A servo horn drives a sliding release pin on a drone payload dropper, and this piece connects the two. Measure from the horn pivot; the pin pivot is 20.2 mm away.

Both pivots are bushes of 2.95 mm diameter. At the horn, the piece sits in a 1.7 mm gap between the horn's face and the bush's 4.8 mm flange. At the pin, it runs in a fork 1.8 mm wide that ends 3 mm beyond the pivot.

A fixed block has its flat top 2.55 mm below the pin pivot. With the piece almost level, the block reaches back under it to about 15 mm from the horn pivot, then ramps down. The servo can sit 0.5 mm low, so leave margin there.

It pushes and pulls with 114 N at a drop and up to 220 N if the servo stalls, leaning between 1 and 22°. Use is outdoors and dry. Make 1,500 a year.

The piece is flat and lightly loaded, so I laser-cut it from 1.5 mm 6061-T6 sheet, then drill and ream the eyes in a jig and anodise it. That thickness leaves 0.2 mm of end play at the horn and 0.3 mm in the fork.

The eyes are 3 mm, for 0.05 mm of running clearance on the bushes. The block decides the outline. A 2.2 mm radius at the pin end clears its top by 0.35 mm. The thinnest metal is beside that eye, 0.7 mm on each side: 220 N / (2 × 0.7 × 1.5 mm²) = 105 MPa, against a yield of 240 MPa.

The horn end has a 3.3 mm radius, so the 4.8 mm flange bears on a full ring of metal. The taper between the ends finishes 13 mm from the horn pivot, before the block's flat top begins when the link is most level, which leaves margin for a low servo. The outline is symmetrical, so the link fits either way up.

CAD program (CadQuery, mm):

```python
"""Link."""

from math import acos, cos, degrees, radians, sin
import cadquery as cq

LINK_L, LINK_T, LINK_R = 20.2, 1.5, (3.3, 2.2)  # the small end clears the fixed block's top, 2.55 below the pin pivot
LINK_TAPER = 13  # from here on the link is as narrow as its small end, and passes the fixed block even with the servo 0.5 low
EYE = 3


def polar(r, angle):
    return r * cos(radians(angle)), r * sin(radians(angle))


def tapered(r0, r1, length):
    """Two circles on X and the tangents between them."""
    lean = degrees(acos((r0 - r1) / length))
    (x0, y0), (x1, y1) = polar(r0, lean), polar(r1, lean)
    return (
        cq.Workplane("XY")
        .moveTo(x0, y0)
        .threePointArc((-r0, 0), (x0, -y0))
        .lineTo(length + x1, -y1)
        .threePointArc((length + r1, 0), (length + x1, y1))
        .close()
    )


bar = (
    cq.Workplane("XY")
    .center(LINK_L / 2, 0)
    .slot2D(LINK_L + 2 * LINK_R[1], 2 * LINK_R[1])
    .extrude(LINK_T)
)

link = (
    tapered(*LINK_R, LINK_TAPER)
    .extrude(LINK_T)
    .union(bar)
    .faces(">Z")
    .workplane(origin=(0, 0, LINK_T))
    .pushPoints([(0, 0), (LINK_L, 0)])
    .hole(EYE)
)

result = link
```
